- Job: the clear window over a drone's steerable nose camera, which looks from ahead to straight down.
- Datum: a point on the camera bay's axis, in the plane of its front rim.
- The camera's axes cross 10 mm ahead of that point. Everything that moves, screw heads included, stays within 40.2 mm of the datum.
- It fits over the bay's spigot, 87.3 mm across at the rim and 87.9 mm across 8.3 mm behind, where a shoulder stops it. Leave 0.15 mm all round.
- The joint slides into a 91.5 mm bore in the nose.
- Flight at 90 km/h in rain, with knocks in handling.
- 120 a year.

The camera sweeps from forward to straight down, so the window needs the same even curve all the way. A hemisphere of 45 mm outside radius gives that. Its inside radius of 43.8 mm leaves 3.6 mm round the moving parts.

Air load is small: 383 Pa on a 90 mm disc is 2.4 N. Knocks matter more, so I choose polycarbonate, which is clear and tough, with a 1.2 mm wall. It is formed over a polished plug from 2.5 mm sheet, which thins as it stretches.

Behind the hemisphere an 8 mm skirt gives the glue its length and stops just short of the shoulder. The skirt opens by 0.3 mm in radius, which matches the spigot's taper and lets the part leave the plug. At its end it is 90.6 mm across and still enters the 91.5 mm bore.

The model, in OpenSCAD:

```openscad
// Dome.

$fn = 180;

dome_r = 45;
dome_wall = 1.2;
dome_skirt = 8;
dome_draft = 0.3;  // over the skirt

module dome_solid(r, skirt) {
    steps = $fn / 4;
    rotate_extrude()
        polygon(concat(
            [for (i = [0:steps]) r * [cos(90 * i / steps), sin(90 * i / steps)]],
            [[0, -skirt], [r + dome_draft * skirt / dome_skirt, -skirt]]
        ));
}

difference() {
    dome_solid(dome_r, dome_skirt);
    dome_solid(dome_r - dome_wall, dome_skirt + 1);
}
```
